Track links of a small robot need a hinge pin: 140 a robot, 280,000 a year.

The hinge is 32.6 mm long and made of nine plastic knuckles in a row. Five belong to one link, with holes of 1.55 mm; four belong to its neighbour, with holes of 1.75 mm, and swing through 26 degrees. The outermost knuckle is 3.4 mm long and belongs to the first link. Beyond it there is a notch 3.1 mm wide and 3.7 mm deep, measured along the pin. Nothing may stick out at the far end.

The track pulls with up to 30 N. The pin goes in from outside, past knuckles that may lie 0.3 mm out of line. It must not wander out in use, but a technician has to remove any pin with a hand punch. Floors are dusty, and the air is sometimes humid.

A headed wire pin fits both the quantity and the task. C10C steel upsets well, and zinc plating covers the humidity.

The shank is 1.5 mm, free in both sizes of hole, so the hinge turns easily. Even if one section took the full 30 N in shear, it would see 30 / 1.77 = 17 MPa.

Gripping along the full length would make the pin hard to remove. Only a knurl does it: 1.7 mm over its crests and 3 mm long, right under the head, where it bites in the outermost knuckle. I estimate about 100 N to move it, to be tested.

The point tapers to 0.9 mm over 1.2 mm. That is 0.3 mm less in radius than the shank, which finds a hole lying that far aside. Below the head the pin is 32.6 mm long, flush at the far end. The head, 2.6 mm across and 0.7 mm high, sits inside the notch and stops the pin going too deep.

The model, in FreeCAD:

```python
"""Track pin. The head bears on z = 0."""

import FreeCAD as App
import Part
from FreeCAD import Vector

PIN_KNUCKLES = [(0, 5.6), (7.65, 2.9), (14.6, 3.4)]  # middle and width, to each side
HINGE_W = 2 * PIN_KNUCKLES[-1][0] + PIN_KNUCKLES[-1][1]
PIN_D, PIN_HEAD_D, PIN_HEAD_H = 1.5, 2.6, 0.7
PIN_POINT_D, PIN_POINT_L = 0.9, 1.2  # finds a hole that lies 0.3 aside; each knuckle guides it to the next within 0.15
KNURL_D, KNURL_L, KNURL_LEAD = 1.7, 3, 0.3  # only the knurl under the head grips: about 100 N put any pin in or out


def pin_shank():
    """(r, z) from the point to the head. The straight knurl is drawn smooth, over its crests"""
    return [(0, -HINGE_W), (PIN_POINT_D / 2, -HINGE_W), (PIN_D / 2, PIN_POINT_L - HINGE_W),
            (PIN_D / 2, -KNURL_L - KNURL_LEAD), (KNURL_D / 2, -KNURL_L), (KNURL_D / 2, 0)]


points = [Vector(r, 0, z) for r, z in pin_shank() + [(0, 0)]]
profile = Part.Face(Part.makePolygon(points + points[:1]))
shank = profile.revolve(Vector(0, 0, 0), Vector(0, 0, 1), 360)
head = Part.makeCylinder(PIN_HEAD_D / 2, PIN_HEAD_H)
pin = shank.fuse(head).removeSplitter()
top_edges = [e for e in pin.Edges if abs(e.CenterOfMass.z - PIN_HEAD_H) < 1e-4]
pin = pin.makeFillet(PIN_HEAD_H / 2, top_edges)

result = pin
Part.show(result)
```
